At the tail of each track of a small crawler, the rubber band turns round a pair of separate discs on one fixed axle. Design that disc; 600 are needed a year. Sideways sizes count from the track's centre plane. The band is 50 mm wide, and its inner face must run at 36 mm radius. Lugs on it reach 12.7 mm to either side and pass between the discs. Each disc turns on a sealed 6900 bearing (10 × 22 × 6 mm) that lies from 18 to 24 mm, clamped to the axle by a 12 mm washer on its inner ring. On the frame between the discs, a screw head stands out to 13.3 mm, 25 to 35 mm from the axle. A jammed track loads each disc with 138 N; normal speed is about 135 rpm, in water and grit.

Acetal doesn't rust, runs well against wet rubber and turns quickly from bar, so the disc needs no coating and no mould.

It is 72 mm in diameter to give the band its 36 mm radius, and its outer face is flush with the band's edge at 25 mm. The rim is 10 mm wide and ends at 15 mm, which leaves 2.3 mm beside the lugs and 1.7 mm over the screw head.

The bearing has to hold the disc sideways too. A lip 1 mm thick, with a 20.6 mm opening, stops its outer ring on the outside and still lets the washer reach the inner ring. On the other side a 22 mm circlip keeps it in. The seat is 0.06 mm under the bearing's size, for a light press in plastic.

Around the circlip a 32 mm boss stands 1 mm proud of the rim. It leaves 2.9 mm of acetal behind the groove, and lies well inside the screw head's radius.

The part in CadQuery (millimetres):

```python
"""Idler. Its outer face lies at z = 0, 25 mm from the track's centre plane, and z points away from that plane."""

import cadquery as cq

EDGE = 0.5  # chamfer on turned ends and lead-ins
WHEEL_W = 11
IDLER_D = 72
IDLER_W = 10
WHEEL_BEARING, WHEEL_BORE, WHEEL_LIP, WHEEL_BOSS = (10, 22, 6), 20.6, 1, 32  # 6900, between a lip and a circlip
CIRCLIP, CIRCLIP_GROOVE = (18.6, 23, 1), 1.1  # DIN 472, 22 x 1


def turned(points):
    """Revolve a half section about z, from (diameter, z)."""
    half = cq.Workplane("XZ").polyline([(d / 2, z) for d, z in points]).close()
    return half.revolve(360, (0, 0, 0), (0, 1, 0))


d = IDLER_D
width = IDLER_W

seat, back = WHEEL_BEARING[1] - 0.06, -WHEEL_LIP - WHEEL_BEARING[2]
rim = [(d - 2 * EDGE, -width), (d, -width + EDGE), (d, -EDGE), (d - 2 * EDGE, 0)]
inside = [(WHEEL_BORE, 0), (WHEEL_BORE, -WHEEL_LIP), (seat, -WHEEL_LIP), (seat, back), (CIRCLIP[1], back), (CIRCLIP[1], back - CIRCLIP_GROOVE), (seat, back - CIRCLIP_GROOVE)]
lead_in = [(seat, -WHEEL_W + EDGE), (seat + 2 * EDGE, -WHEEL_W)]
boss = [(WHEEL_BOSS, -WHEEL_W), (WHEEL_BOSS, -width)]

result = turned([*rim, *inside, *lead_in, *boss])
```
